Six screws hold the cover of a small boat, and the boat is lifted by that cover. Each screw needs something to screw into that also fixes how far the seal is squeezed.

Heights are from the underside of the stack:
- 0 to 12 mm: square aluminium tube with a 7.2 mm hole through it
- 12 to 15 mm: plastic deck, 7.2 mm hole
- 15 to 18.1 mm: foam seal at its wanted squeeze, 5 mm when free
- 18.1 to 21.9 mm: plastic cover flange, 8 mm hole
- on top: steel washer 4.3 x 12 x 1 mm and an M4 x 8 screw, fitted from above

Each point carries up to 125 N upward. The plastic must not creep under the screw's preload. No water may pass into the hull, even with the screw out. The underside is reached only before the deck is closed. Six per boat make 1,800 a year.

If the screw clamped the plastic and foam, both would creep and the preload would go. So the insert is a solid post through the whole stack. Its barrel is 21.9 mm long, and the washer lands on its end. That end sets the seal at 3.1 mm however hard the screw is turned.

A flange of 14 x 2 mm under the tube takes the 125 N. The barrel is 7 mm across, with 0.1 mm all round for adhesive in the tube and deck, and 0.5 mm in the cover's hole so that six of them line up.

The M4 thread is 8.5 mm deep. The screw reaches 7 mm in, so it never bottoms before the washer seats. The hole ends inside the post, which stays closed below and lets no water through.

Everything is round about one axis, so it is turned from bar. Free-cutting brass threads cleanly and does not rust.

CAD program (FreeCAD, mm):

```python
"""Deck insert."""

import FreeCAD as App
import Part
from FreeCAD import Vector

DECK_Z = 222
DECK_WALL = 3
HOUSE_WALL = 3.8
DECK_GASKET = 5
SQUEEZE = 0.38
HOUSE_Z = DECK_Z + DECK_GASKET * (1 - SQUEEZE)
FRAME = 12
FRAME_Z = DECK_Z - DECK_WALL - FRAME
INSERT_D, INSERT_FLANGE, INSERT_THREAD, INSERT_LENGTH = 7, (14, 2), 8.5, 12.5


def bore(place, diameter, depth):
    """A drilled hole from place along -z, with the drill's point."""
    radius = diameter / 2
    point = 0.6 * radius
    hole = Part.makeCylinder(radius, depth + 1, Vector(0, 0, -depth))
    tip = Part.makeCone(0, radius, point, Vector(0, 0, -depth - point))
    return hole.fuse(tip).removeSplitter().translated(place)


DECK_BARREL = HOUSE_Z + HOUSE_WALL - FRAME_Z


def insert_back(barrel):
    """How far an insert reaches behind its flange's face."""
    return max(INSERT_FLANGE[1], INSERT_LENGTH - barrel)


barrel = DECK_BARREL

r = INSERT_D / 2
back = insert_back(barrel)
body = Part.makeCylinder(r, back + barrel - 0.3, Vector(0, 0, -back))
body = body.multiFuse([
    Part.makeCone(r, r - 0.3, 0.3, Vector(0, 0, barrel - 0.3)),
    Part.makeCylinder(INSERT_FLANGE[0] / 2, INSERT_FLANGE[1], Vector(0, 0, -INSERT_FLANGE[1])),
]).removeSplitter()
body = body.cut(bore(Vector(0, 0, barrel), 3.3, INSERT_THREAD + 1.5))
body = body.cut(Part.makeCylinder(2, INSERT_THREAD, Vector(0, 0, barrel - INSERT_THREAD)))

result = body.removeSplitter()
Part.show(result)
```
